- Carries the type and pressure data of an air cylinder for as long as it is in use.
- It goes on a smooth anodised tube, 55 mm in outside diameter, with 188 mm of length showing between two end caps.
- Four tie rods, 5.3 mm thick, run along the tube on a 47 mm square. The text must be readable between two of them, looking square at one side.
- It is put on last, by hand, between the rods.
- Wiping, traces of oil, -20 to 70 °C.
- 20,000 a year.

Between two tie rods there is a clear view 47 - 5.3 = 41.7 mm wide. A label 18 mm wide covers only 37 degrees of the tube, so its whole width faces the reader, and it passes between the rods with room for fingers. It is 40 mm long, along the tube.

Self-adhesive PET film resists oil and wiping better than paper. At 0.2 mm thick it bends easily round the 55 mm tube.

It is cut on a steel-rule die. The corners have a 1 mm radius, because a sharp corner is where a cloth first lifts a label.

CAD program (CadQuery, mm):

```python
"""Label. The blank type label, as it lies on the tube."""

from math import pi
import cadquery as cq

TUBE_D = 55
LABEL_L, LABEL_W, LABEL_T, LABEL_R = 40, 18, 0.2, 1

LABEL_ARC = LABEL_W / (TUBE_D / 2 + LABEL_T / 2) * 180 / pi

label = (
    cq.Workplane("XZ")
    .moveTo(TUBE_D / 2, 0)
    .rect(LABEL_T, LABEL_L, centered=False)
    .revolve(LABEL_ARC, (0, 0, 0), (0, 1, 0))
    .edges("%LINE and (not |Z)")
    .fillet(LABEL_R)
)

result = label
```
